Please design the arm that carries the rear right rotor of a folding quadcopter, 50,000 a year. Datum: hinge axis, x toward the rotor, z 0 at the root's underside (mm).

- Hinge pin 3.94; its 6.4 collar ends at z 0.4. A bracket covers the hub from z 7.1.
- Open, it points 21.5° rearward of straight out; folded, 90° forward. Hull faces, leaning back 3°, stop it 4.7 from the axis at both ends.
- A cam, 3.7 square with its nose rounded to a 1.2 radius, at z 5, pushes at the axis with 20 N from the body's middle. It must hold the arm against either stop.
- Motor: axis x 86.5, foot 16.4 across at z 6.1, three M2 x 8 screws from below on a 5 radius. Its plug, 6.4 x 1.8, and three 1 mm wires must reach the body past the pin.
- A flat cover, 7.1 wide and ending in a 15.8 disc under the motor, closes the wires' way from x 13, z 0.1 to 1.1, with a 1.4 screw at x 24.

The rotor lifts with 1.5 N. Outdoor use, dry.

Thrust is small: 1.5 N at 86.5 mm is 0.13 N m at the hinge. Stiffness and a durable bore count for more, so I choose injection-moulded PA6-GF30 and ream the bore to 4 mm in a jig.

The arm is a channel, open below for the wires, with 1 mm walls. Its root is 8.3 mm high, and the hub ends at z 7.0, under the bracket. Past the hull it deepens to 11.7, then tapers to 9 at the motor. A middle rib stiffens the shallow root.

The hub is a round track, 5 mm in radius, with two notches. Each lies 6° beyond its stop, so the cam keeps pushing the arm against the hull. A land on the side of the root leans 3° to lie flat on the open stop.

The wires leave under the hub and wind round a 7 mm pivot. The motor's seat has a window for the plug, and ribbed posts take its three screws down to the cover.

The model, in CadQuery:

```python
"""Rear right arm."""

import math
import cadquery as cq

THIN = 1.0
PLATE = 1.2
DRAFT, PIN_DRAFT, BOSS_DRAFT = 0.6, 0.8, 1.2
SHUT_OFF = 3  # lean of the edges at which a mould's halves shut on each other
SMALL_PILOT = 1.1
SMALL_BOSS = 3.1
REAR_ARM = 86.5
REAR_OPEN = 21.5
REAR_FOLDED = -90
ARM_W, ARM_DRAFT, ROOT_H = 4.7, 1, 8.3  # half width
STEP_X, ARM_TOP, ARM_BOTTOM = (15.5, 18, 19.5), (9.4, 8.1), (-2.3, -0.9)
REAR_EDGE_R = 2.2
POD_R, POD_Z = 10.2, (-3.2, 9.7)
HUB_R, HUB_Z, PIVOT_D, PIVOT_Z = 5, (1.9, 7), 7, 0.4  # the wires wind round the pivot, under the hub
ROOT_X, WIRE_EXIT_X, ROOT_BLOCK_X, ROOT_CORE = 3.3, 4.8, 7.4, (4.9, 2.2, 2)  # the solid root; x, y and d of its two core holes
REAR_LAND_X = 6
NOTCH_R, NOTCH_LEAD, NOTCH_FLANK, NOTCH_RIM_R, NOTCH_Z = 3.5, 6, 62, 1.5, 2.8
COVER_X = 13
POD_ROOM_R, SEAT_Z, SEAT_R, COVER_Z, COVER_SCREW_X = 8, 6.1, 8.6, (0.1, 1.1), 24
PLUG_WINDOW = [(-7.3, 3.5), (-4.9, 3.5), (-3.6, 1.5)]  # in the motor's seat: its plug, 6.4 x 1.8 in section, passes through
PLUG_WINDOW_R = 0.6
HINGE_BORE = 4
MOTOR_HOLE_R = 5


def polar(radius, angle, about=(0, 0)):
    return about[0] + radius * math.cos(math.radians(angle)), about[1] + radius * math.sin(math.radians(angle))


def drafted(x, y, z0, z1, draft=DRAFT):
    """An oblong drawn from z0, where it spans x and y, to z1, narrowing by the draft."""
    plane = cq.Plane(origin=(sum(x) / 2, sum(y) / 2, z0), xDir=(1, 0, 0), normal=(0, 0, math.copysign(1, z1 - z0)))
    return cq.Workplane(plane).rect(abs(x[1] - x[0]), abs(y[1] - y[0])).extrude(abs(z1 - z0), taper=draft)


def peg(d, z0, z1, draft=DRAFT, at=(0, 0)):
    """A drafted boss or core pin from its root z0 to its tip z1, where it is d across."""
    root = d / 2 + abs(z1 - z0) * math.tan(math.radians(draft))
    cone = cq.Solid.makeCone(root, d / 2, abs(z1 - z0), cq.Vector(at[0], at[1], z0), cq.Vector(0, 0, math.copysign(1, z1 - z0)))
    return cq.Workplane(obj=cone)


def rib(x, y, z0, z1, draft=DRAFT):
    """A drafted rib or pocket from its root z0 to its tip z1, where it spans x and y."""
    more = abs(z1 - z0) * math.tan(math.radians(draft))
    return drafted((min(x) - more, max(x) + more), (min(y) - more, max(y) + more), z0, z1, draft)


def block(x, y, z):
    return cq.Workplane("XY", origin=(min(x), min(y), min(z))).box(*(max(s) - min(s) for s in (x, y, z)), centered=False)


def rod(d, a, b, at=(0, 0)):
    """A cylinder d across, from a to b."""
    return cq.Workplane("XY", origin=(at[0], at[1], a)).circle(d / 2).extrude(b - a)


def pilot(d, mouth, end, at=(0, 0)):
    """A blind hole for a thread-forming screw, d across at half its depth, with its lead-in."""
    hole = peg(d - abs(end - mouth) * math.tan(math.radians(PIN_DRAFT)), mouth, end, PIN_DRAFT, at)
    return hole.union(peg(d, mouth, mouth + math.copysign(0.25, end - mouth), 45, at))


def beam(stations, half_width, bottom=0.0):
    """A loft along x through (x, top, edge radius), its sides drafted from z = 0."""
    lean = math.tan(math.radians(ARM_DRAFT))
    sections = []
    for x, top, radius in stations:
        low, high = half_width - bottom * lean, half_width - top * lean
        corners = [(x, low, bottom), (x, high, top), (x, -high, top), (x, -low, bottom)]
        wire = cq.Wire.makePolygon([cq.Vector(*c) for c in corners], close=True)
        upper = [v for v in wire.Vertices() if v.Center().z > (bottom + top) / 2]
        sections.append(wire.fillet2D(radius, upper))
    return cq.Workplane(obj=cq.Solid.makeLoft(sections, True))


def arm_room(length, edge_r):
    """The wire channel and the hollow under the motor."""
    inner_r = max(edge_r - THIN, 0.3)
    width = ARM_W - THIN
    return (
        beam([(0, ROOT_H - THIN, 0.3), (STEP_X[1] + 0.5, ROOT_H - THIN, 0.3), (STEP_X[2] + 0.5, ARM_TOP[0] - THIN, inner_r), (length - 6, ARM_TOP[1] - THIN, inner_r)], width, -4)
        .intersect(rib((ROOT_BLOCK_X, length - POD_R - 0.1), (-8, 8), -5, 12))
        .union(beam([(0, HUB_Z[0], 0.3), (HUB_R + 4, HUB_Z[0], 0.3)], width, -4))
        .union(beam([(length - POD_R - 2, SEAT_Z - PLATE, 0.3), (length - 4, SEAT_Z - PLATE, 0.3)], width, -4))
        .union(peg(2 * POD_ROOM_R, -4, SEAT_Z - PLATE, BOSS_DRAFT, (length, 0)))
    )


def notched_hub(angles, z, inset=0.0):
    """The cam's track: a circle with a detent notch at each angle, rounded at the rims."""
    flank = math.sin(math.radians(NOTCH_FLANK))
    hub_r, rim_r, root_r = HUB_R - inset, NOTCH_RIM_R - inset, NOTCH_R - inset / flank
    # half the angle between the centres of a notch's two rims
    spread = NOTCH_FLANK + math.degrees(math.asin((rim_r - root_r * flank) / (hub_r - rim_r)))
    foot = NOTCH_FLANK - 90
    middle = (spread + foot) / 2
    last = angles[-1] - 360
    track = cq.Workplane("XY", origin=(0, 0, z)).moveTo(*polar(hub_r, last + spread))
    for angle in angles:
        before, after = (polar(hub_r - rim_r, angle + way * spread) for way in (-1, 1))
        track = (
            track.threePointArc(polar(hub_r, (last + angle) / 2), polar(hub_r, angle - spread))
            .threePointArc(polar(rim_r, angle - middle, before), polar(rim_r, angle - foot, before))
            .lineTo(*polar(root_r, angle))
            .lineTo(*polar(rim_r, angle + foot, after))
            .threePointArc(polar(rim_r, angle + middle, after), polar(hub_r, angle + spread))
        )
        last = angle
    return track.close().val()


def wire_exit(side):
    """Under the hub, and through the wall on the side of the open stop: folding winds the wires onto the pivot."""
    return block((-6, ROOT_X), (-6, 6), (-1, HUB_Z[0])).union(block((0, WIRE_EXIT_X), (0, side * 6), (-1, HUB_Z[0])))


def land_room(side, land_x):
    """From within the arm's wall outward, as long and as high as the land."""
    return drafted((ROOT_X, land_x), (side * (ARM_W - 0.7), side * (ARM_W + 2)), 0, HUB_Z[1], SHUT_OFF)


def stop_land(side, land_x):
    """It leans out as the end of the hull's slot leans back, so that the open arm bears with the whole height of its root."""
    return rib((0, land_x + 1), (-ARM_W, ARM_W), HUB_Z[1], 0, SHUT_OFF).intersect(land_room(side, land_x))


def arm(length, edge_r, opened, folded, land_x):
    """A right arm: hub, stepped beam and motor pod."""
    lead, stop_side = math.copysign(NOTCH_LEAD, folded - opened), math.copysign(1, opened - folded)
    keel = (
        cq.Workplane("XZ")
        .polyline([(STEP_X[0], 0), (STEP_X[1], ARM_BOTTOM[0]), (length - 6, ARM_BOTTOM[1]), (length - 6, 0)])
        .close()
        .extrude(6, both=True)
        .intersect(drafted((10, length), (-ARM_W, ARM_W), 0, -3, ARM_DRAFT))
    )
    pod = (
        cq.Workplane("XZ")
        .polyline([(0, POD_Z[0]), (POD_R - 0.1, POD_Z[0]), (POD_R, 0), (POD_R - 0.2, POD_Z[1]), (0, POD_Z[1])])
        .close()
        .revolve(360, (0, 0, 0), (0, 1, 0))
        .edges("%CIRCLE").edges("<Z").fillet(1.7)
        .edges("%CIRCLE").edges(">Z").fillet(0.6)
        .translate((length, 0, 0))
    )
    notches = (180 - opened + lead, 180 - folded - lead)
    inset = (HUB_Z[1] - NOTCH_Z) * math.tan(math.radians(DRAFT))
    cam = cq.Solid.makeLoft([notched_hub(notches, NOTCH_Z), notched_hub(notches, HUB_Z[1], inset)], True)

    part = (
        beam([(ROOT_X, ROOT_H, 0.6), (STEP_X[1], ROOT_H, 0.6), (STEP_X[2], ARM_TOP[0], edge_r), (length - 6, ARM_TOP[1], edge_r)], ARM_W)
        .union(keel)
        .union(pod)
        .union(stop_land(stop_side, land_x))
        .cut(block((-1, HUB_R + 0.6), (-6, 6), (HUB_Z[1], 12)))  # under the bracket's ear
        .union(rod(2 * HUB_R, HUB_Z[0], NOTCH_Z))
        .union(cq.Workplane(obj=cam))
        .cut(arm_room(length, edge_r))
        .cut(wire_exit(stop_side))
    )

    # pivot, and the web that ties it to the root
    part = part.union(peg(PIVOT_D, HUB_Z[0] + 0.1, PIVOT_Z))
    for x, y in ((0, PIVOT_D / 2 - 0.1), (ROOT_X + 0.1, ARM_W - THIN / 2)):
        part = part.union(rib((x, ROOT_BLOCK_X), (0, -stop_side * y), HUB_Z[0] + 0.1, PIVOT_Z))
    part = (
        part.union(rib((HUB_R + 1, COVER_SCREW_X), (-THIN / 2, THIN / 2), ROOT_H - THIN / 2, COVER_Z[1]))
        .union(rib((STEP_X[2] - THIN / 2, COVER_SCREW_X), (-THIN / 2, THIN / 2), ARM_TOP[0] - 0.7, ROOT_H - THIN))
        .union(rib((PIVOT_D / 2 - 0.5, COVER_X - 0.3), (-THIN / 2, THIN / 2), HUB_Z[0] + 0.1, PIVOT_Z))
    )
    for side in (1, -1):
        part = part.cut(peg(ROOT_CORE[2], -1, HUB_Z[1] - 1.8, PIN_DRAFT, (ROOT_CORE[0], side * ROOT_CORE[1])))
    part = (
        part.cut(rod(HINGE_BORE, -1, 12))
        .cut(peg(HINGE_BORE - 0.4, PIVOT_Z, PIVOT_Z + 0.5, 45))
        .union(peg(SMALL_BOSS, ARM_TOP[0] - 0.7, COVER_Z[1], BOSS_DRAFT, (COVER_SCREW_X, 0)))
        .cut(pilot(SMALL_PILOT, COVER_Z[1], COVER_Z[1] + 4, (COVER_SCREW_X, 0)))
        .cut(peg(2 * SEAT_R, POD_Z[1] + 1, SEAT_Z, at=(length, 0)))
    )

    post = peg(4.4, SEAT_Z - 0.5, COVER_Z[1], BOSS_DRAFT).union(
        rib((0, POD_ROOM_R - MOTOR_HOLE_R + 0.4), (-1.2, 1.2), SEAT_Z - 0.5, COVER_Z[1], BOSS_DRAFT)
    ).val()
    hole = peg(2.2, 0, SEAT_Z, PIN_DRAFT).val()
    mounts = cq.Workplane("XY", origin=(length, 0, 0)).polarArray(MOTOR_HOLE_R, 0, 360, 3)
    window = (
        cq.Workplane("XY", origin=(length, 0, SEAT_Z - PLATE - 1))
        .polyline([*PLUG_WINDOW, *((x, -y) for x, y in reversed(PLUG_WINDOW))])
        .close()
        .extrude(PLATE + 1)
        .edges("|Z")
        .fillet(PLUG_WINDOW_R)
    )
    return (
        part.union(mounts.eachpoint(lambda loc: post.moved(loc), True))
        .cut(mounts.eachpoint(lambda loc: hole.moved(loc), True))
        .cut(rod(3.6, 0, SEAT_Z, (length, 0)))
        .cut(window)  # motor leads and their plug
    )


REAR = (REAR_ARM, REAR_EDGE_R, REAR_OPEN, REAR_FOLDED, REAR_LAND_X)

result = arm(*REAR)
```
